Inside a robot's waist a 13 mm cable harness runs through a steel tube and twists by 165° either way, all day long. The bare steel would wear through its braid, so the tube needs a lining.

The tube is 125 mm long. Its 30 mm bore is left as drawn, neither smooth nor exact, and both ends are lightly chamfered. Taking the lower end face as zero, four screw heads stand on it, with their inner edges 20 mm from the axis. The upper end is free.

The lining must stay put without loading the tube, go in by hand on the bench, and leave the harness at least 25 mm of bore. No grease gets here. Plan for 2,000 a year.

Acetal slides well on braid without grease and is springy enough to snap in, so I turn the lining from acetal tube and leave the tube's own 27 mm bore as it is.

A press fit can't be relied on in an unmachined bore. The outside is therefore 29.8 mm, with 0.2 of play, and the ends do the holding. Below, a collar 38 mm across and 3 thick rests on the steel face, 1 mm inside the screw heads. Above, a barb of 30.8 mm springs out behind the tube's far end, with 0.3 mm of end play. A cone on the barb leads it in. As a closed ring the barb would have to shrink by 0.8 mm, and with a wall of 1.4 mm that takes a push of about 500 N, too much for a hand. Two crossed saw cuts, 2 mm wide and 25 deep, therefore part the upper end into four fingers, which bend inward at a push of under 50 N.

The bore's lower mouth is chamfered by 2 mm, the upper by 0.7 and the inner edges of the saw cuts by 0.5, so the twisting harness meets no sharp edge.

The model, in CadQuery:

```python
"""J1 lining."""

import cadquery as cq

TABLE_Z = 219
PEDESTAL_TOP = 310
LEAD_IN = 0.5

J1_REDUCER_HEIGHT = 34
TUBE_COLLAR, TUBE_LINING = 3, 1.5  # thickness of the steel tube's flange and of a lining's collar; a lining's wall and its play together
LINING_PLAY = 0.1  # a side, in the unmachined bore of a cable tube
BARB, BARB_PLAY, BARB_CONE = 0.4, 0.3, (0.7, 2)  # a lining snaps out behind its seat: height over the bore, end play, lead-in off its radius and along it
SLIT, SLIT_DEPTH, SLIT_BEVEL = 2, 25, 0.5  # saw cuts that let the barbed end spring inward: width, depth, bevel of their inner edges


def lining(d, wall, grip, seat):
    """A plastic tube for the harness to twist in, from under its collar. Behind its seat it has a barb."""
    r, barb, tip, (off, along) = d / 2 + grip, d / 2 + BARB, seat + TUBE_COLLAR, BARB_CONE
    collar, bore = d / 2 + 4, d / 2 - wall
    return (
        cq.Workplane("XZ")
        .polyline([
            (collar - LEAD_IN, -TUBE_COLLAR),
            (collar, -TUBE_COLLAR + LEAD_IN),
            (collar, 0),
            (r, 0),
            (r, seat + BARB_PLAY),
            (barb, seat + BARB_PLAY),
            (barb, tip - along),
            (barb - off, tip),
            (bore + 0.7, tip),
            (bore, tip - 0.7),
            (bore, -TUBE_COLLAR + 2),
            (bore + 2, -TUBE_COLLAR),
        ])
        .close()
        .revolve(360, (0, 0, 0), (0, 1, 0))
    )


def slit(body, wall, tip):
    """Two crossed saw cuts part the barbed end into four fingers. Toward the bore their edges are bevelled for the braid."""
    cutter = (
        cq.Workplane("YZ", origin=(wall - SLIT_BEVEL, 0, tip))
        .rect(SLIT + 4 * SLIT_BEVEL, 2 * (SLIT_DEPTH + 2 * SLIT_BEVEL))
        .workplane(offset=2 * SLIT_BEVEL)
        .rect(SLIT, 2 * SLIT_DEPTH)
        .workplane(offset=5 - SLIT_BEVEL)
        .rect(SLIT, 2 * SLIT_DEPTH)
        .loft(ruled=True)
    )
    for angle in (0, 90, 180, 270):
        body = body.cut(cutter.rotate((0, 0, 0), (0, 0, 1), angle))
    return body


J1_BORE, J1_LENGTH = 30, PEDESTAL_TOP - 3 - TABLE_Z + J1_REDUCER_HEIGHT
seat = J1_LENGTH + TUBE_COLLAR

bush = lining(J1_BORE, TUBE_LINING, -LINING_PLAY, seat)
bush = slit(bush, J1_BORE / 2 - TUBE_LINING, seat + TUBE_COLLAR)

result = bush
```
